Top of a robot's electronics housing, under two lamp towers. Datum: its centre, x lengthwise.
- Housing: 743 × 607 mm inside; the lid lies between its walls, sealed by 2 mm foam tape that wants 30% squeeze.
- Rests on eight posts with M6 threads at (±156, ±200) and (±300, ±200). The same screws clamp the towers' foot plates, 276 × 520 mm, centred at x = ±228, on gaskets.
- Under each foot hang a wired unit of 168 × 348 mm and two 35 mm square columns at y = ±235. All of it is lowered through the lid.
- Between the towers: a service hatch, 172 × 480 mm, centred at y = −5. It sits on a frame below the lid, with M3 points at x = ±96, y = −205, −5 and 195. Its two hinges are at x = ±52 on the −y edge, with their pins at y = −245.5. Each takes two M3 screws in the lid, 30 mm apart and 10 mm outward of the pin.
- An earth lead joins it.
- Wiped daily; 60 a year.

The towers' pull goes straight down into the posts, so the lid only has to lie flat, seal and frame three large openings. A 3.04 mm 6061 plate does that without folds: laser-cut, countersunk in a jig and painted.

It measures 740.2 × 604.2 mm. That leaves 1.4 mm to each wall, where the 2 mm tape is squeezed by 30%.

Each tower gets one opening, not three, so it goes in fully wired. A 180 × 376 mm window passes the hanging unit, and an 80 × 509 mm slot across it passes the columns with 2 mm to spare at each end. The foot plate still overlaps the edge by 5.5 mm at the narrowest, enough for a gasket.

The hatch opening is 174 × 482 mm, a 1 mm gap all round. The frame's M3 screws are countersunk, because the towers' gaskets and foot plates lie over them. The hinge screws go into self-clinching nuts below. The earth lead goes on an M4 stud, pressed in flush from above at (120, −55), where a foot plate covers it. The underside round it is masked before painting, so that the lead's lug meets bare metal.

The model, in build123d:

```python
"""Lid."""

import math
from build123d import *

T_COVER = 1.52
T_LID = 3.04
CLEAR = {3: 3.4, 4: 4.5, 5: 5.5, 6: 6.6, 8: 9, 12: 13}  # clearance holes
SUNK = {3: 6.72, 4: 8.96, 5: 11.2, 6: 13.44, 8: 17.92}  # heads to ISO 10642
CLINCH = {3: 4.2, 4: 5.4, 5: 6.4, 8: 10.5}  # holes for self-clinching nuts


def four(x, y):
    return [(x, y), (x, -y), (-x, -y), (-x, y)]


def opposite(points):
    """The points, then their twins half a turn round the middle."""
    return [*points, *[(-x, -y) for x, y in points]]


DECK_L, DECK_W = 746, 610
LID_GAP = 1.4
TOWER_X = 228
COLUMN_Y = 235
COLUMN_ROOM = 39
LID_WINDOW, LID_SLOT = (180, 376), (80, 2 * COLUMN_Y + COLUMN_ROOM)  # one opening, which a wired tower passes
TOWER_SCREWS = four(72, 200)
PILLARS = opposite([(x - TOWER_X, y) for x, y in TOWER_SCREWS])  # the outer four form a rectangle of 600 x 400
HATCH, HATCH_Y, HATCH_GAP = (172, 480), -5, 1
LEDGE_HOLES = [(s * (HATCH[0] / 2 + 10), y) for s in (1, -1) for y in (-200, 0, 200)]
HINGE_X = 52
HINGE_SCREW = (15, 10)
HINGE_Y = HATCH_Y - HATCH[1] / 2 - HATCH_GAP / 2
LEDGE_SCREWS = [(x, HATCH_Y + y) for x, y in LEDGE_HOLES]
EARTH_STUD = (120, -55)


def outline(*corners):
    """A flat face through corners (x, y) or (x, y, radius)."""
    if sum(a[0] * b[1] - a[1] * b[0] for a, b in zip(corners, corners[1:] + corners[:1])) < 0:
        corners = corners[::-1]
    points, turns, edges = [Vector(*c[:2]) for c in corners], [], []
    for k, here in enumerate(points):
        back, on = (points[k - 1] - here).normalized(), (points[(k + 1) % len(points)] - here).normalized()
        radius, half = (*corners[k], 0)[2], math.radians(back.get_angle(on)) / 2
        reach = radius / math.tan(half)
        turns.append((here + back * reach, here + (back + on).normalized() * radius * (1 / math.sin(half) - 1) if radius else None, here + on * reach))
    for before, (start, middle, end) in zip(turns[-1:] + turns, turns):
        if (start - before[2]).length > 1e-6:
            edges.append(Edge.make_line(before[2], start))
        if middle is not None:
            edges.append(Edge.make_three_point_arc(start, middle, end))
    return Face(Wire(edges))


def holes(points, d, depth=None, on=Location()):
    with Locations(*[on * Pos(*p) for p in points]):
        Hole(d / 2, depth)


def sunk_holes(points, size, on):
    with Locations(*[on * Pos(*p) for p in points]):
        CounterSinkHole(CLEAR[size] / 2, SUNK[size] / 2, counter_sink_angle=90)


def window(shape, on, depth=2 * T_COVER):
    """Cuts a sketch through the wall at that place."""
    extrude(on * shape, depth, both=True, mode=Mode.SUBTRACT)


def panel(length, width, r=0):
    return outline(*[(x, y, r) for x, y in four(length / 2, width / 2)])


def hinge_screws(side):
    """In the lid (side -1) or in the hatch (side 1)."""
    return [(x + u, HINGE_Y + side * HINGE_SCREW[1]) for x in (-HINGE_X, HINGE_X) for u in (-HINGE_SCREW[0], HINGE_SCREW[0])]


def tower_opening():
    with BuildSketch() as opening:
        RectangleRounded(*LID_WINDOW, 5)
        RectangleRounded(*LID_SLOT, 5)
    return opening.sketch


def lid_outline(grown=0):
    inset = 2 * (T_COVER + LID_GAP - grown)
    return panel(DECK_L - inset, DECK_W - inset, 1 + grown)


with BuildPart() as lid:
    extrude(lid_outline(), T_LID)
    for x in (-TOWER_X, TOWER_X):
        window(tower_opening(), Pos(x, 0), 2 * T_LID)
    window(panel(HATCH[0] + 2 * HATCH_GAP, HATCH[1] + 2 * HATCH_GAP, 3), Pos(0, HATCH_Y), 2 * T_LID)
    holes(PILLARS, CLEAR[6])
    holes([EARTH_STUD], 4)
    holes(hinge_screws(-1), CLINCH[3])
    sunk_holes(LEDGE_SCREWS, 3, Pos(0, 0, T_LID))

result = lid.part
```
